Two arms of a quadcopter meet at the rear and two at the front. At each place a small plate presses the pair of 5 mm thick roots down on the main plate. Design that piece; it's 2,400 a year.

From the craft's middle, in mm, the rear pair of roots covers y = 22 to 40.5 and butts at x = 0. M3 screws come up from below at (±10, 35) and (±18, 26.5). A standoff stands on your plate at the first two and takes the screws there. Nothing stands above the other two, because the deck overhead is only 12.7 mm wide each side of the centre. A circuit board ends at y = 21 at your plate's own height, and a transmitter begins at y = 42.5. Each arm brings in 4.4 N m at worst, in a hard landing.

The plate has to hold both roots flat against 4.4 N m each, in a gap between a board and a transmitter. I rout it from 2.5 mm aluminium 7075-T6 and let it follow the roots: about 47 mm wide, from y = 21.7 to 40.5. That leaves 0.7 mm to the board and 2 mm to the transmitter.

The holes at (±10, 35) are 3.05 mm, so those screws locate plate and arms together before they enter the standoffs. At (±18, 26.5) a standoff can't reach the deck, so the plate needs threads of its own. The holes there are 4.25 mm, +0.08 and -0, for self-clinching M3 nuts pressed in from above. The shank of such a nut measures up to 4.22 mm, so a 4.2 mm hole could be 0.02 mm too small to let it in. The screw then pulls the nut's flange on to the plate, and the clinch only stops it turning or dropping out. This needs a ductile sheet; 7075-T6 is about as hard as such nuts can take, so the pressing is to be tested. From these holes' centres to the plate's edge 4.8 mm is the usual least, or the edge can bulge in the press. The roots' own outline would give only 4.5 mm, so here the plate reaches 0.3 mm past them toward the board. Outline corners are rounded and the inner ones are 3 mm or more in radius, easy for a 3 mm cutter.

The model, in build123d:

```python
"""Clamp plate. Drawn as the rear one, from the middle of the craft."""

import math
from build123d import *

PLATE_T = 2.5
MID_POST = (10, 35)
ARM_BOLT = (18, 26.5)
ROOT_HOLE = 3.05  # a close fit: the screws at MID_POST are dowels too
PRESS_NUT_HOLE = 4.25  # +0.08, -0: the nut's shank measures up to 4.22
CLAMP = [(0, 24.5, 0), (10, 24.5, 3), (13.5, 21.7, 2), (20.7, 21.7, 2), (23.7, 26.5, 3), (21.5, 32, 4), (15, 40.5, 3), (7, 40.5, 3), (0, 37.5, 4)]
CUT = Mode.SUBTRACT


def rounded(corners, grow=0.0):
    """A face through corners (x, y, radius), its edges moved outward by grow."""
    points = [Vector(x, y) for x, y, _ in corners]
    sense = math.copysign(1, sum(a.cross(b).Z for a, b in zip(points, points[1:] + points[:1])))
    bends = []
    for k, (p, (_, _, r)) in enumerate(zip(points, corners)):
        a, b = (p - points[k - 1]).normalized(), (points[(k + 1) % len(points)] - p).normalized()
        turn = math.atan2(a.cross(b).Z, a.dot(b))
        if abs(turn) < 1e-6:
            continue
        right = Vector((a + b).Y, -(a + b).X).normalized()
        p += right * (sense * grow / math.cos(turn / 2))
        r = r and max(r + grow * sense * math.copysign(1, turn), 0.3)
        back, inset = r * abs(math.tan(turn / 2)), math.copysign(r / math.cos(turn / 2) - r, turn)
        bends.append((p - a * back, p - right * inset, p + b * back))
    edges = []
    for bend, following in zip(bends, bends[1:] + bends[:1]):
        if (bend[0] - bend[2]).length > 1e-6:
            edges.append(Edge.make_three_point_arc(*bend))
        edges.append(Edge.make_line(bend[2], following[0]))
    face = Face(Wire(edges))
    return face if face.normal_at().Z > 0 else -face


def flipped(corners, sx=-1, sy=1):
    return [(sx * x, sy * y, r) for x, y, r in corners]


def about_y(half):
    return half + flipped([c for c in half[::-1] if c[0]])


def pair(at):
    return [(-at[0], at[1]), at]


with BuildPart() as plate:
    with BuildSketch():
        add(rounded(about_y(CLAMP)))
        with Locations(*pair(MID_POST)):
            Circle(ROOT_HOLE / 2, mode=CUT)
        with Locations(*pair(ARM_BOLT)):
            Circle(PRESS_NUT_HOLE / 2, mode=CUT)
    extrude(amount=PLATE_T)

result = plate.part
```
